A rail cart's drive shaft is pushed in from one end, through a hollow side beam, into a socket it cannot be seen to enter. This part leads it there.

- Shaft: hexagon, 45 across flats and 52 across corners, 2,882 long, about 40 kg. It turns in service at up to 26 rpm and must not rub.
- The beam is closed by two 20 mm steel plates, 2,610 apart over their outer faces. The shaft's axis passes square through both, and the part is held in them.
- The socket's mouth is a funnel 66 across, 3 mm beyond the far plate's outer face. A turning axle end stands equally close at the other plate, so nothing may project.
- Inside the beam the nearest wall is 45 from the axis.
- Indoor press shop; 12 a year.

The shaft's tip must arrive inside a 66 funnel, so the bore decides this part. I take S355 tube, 70 x 3, with a bore of 64. A tip lying on the bottom is then 32 - 26 = 6 mm low, and its lowest corner is 32 from the axis, inside the funnel's 33. In service the shaft sags about 1.6 mm under its own weight over this length, which still leaves over 4 mm of air. The 35 outside radius clears the beam's wall by 10.

It is sawn to 2,606, 4 less than the span over the plates. Each end sits 2 mm inside the plate's outer face, which leaves a corner for the weld and nothing standing out toward the axles. It carries only the shaft's weight while that is pushed in, so a 3 mm wall is enough and no machining is needed.

The part in OpenSCAD (millimetres):

```openscad
// Guide tube.

$fn = 96;

eps = 0.1;

rail_x = [-1465, 1375];
cheek_t = 40;
cheek_a = 75;
beam_plate_t = 20;
guide_d = 70;  // leads the line shaft through the far beam
guide_wall = 3;
beam_from = rail_x[0] + cheek_a + cheek_t + beam_plate_t;
beam_to = rail_x[1] - cheek_a - cheek_t - beam_plate_t;
outside = guide_d;
bore = guide_d - 2 * guide_wall;
length = beam_to - beam_from + 2 * beam_plate_t - 4;

module tube() {
    difference() {
        cylinder(h = length, d = outside);
        translate([0, 0, -eps])
            cylinder(h = length + 2 * eps, d = bore);
    }
}

tube();
```
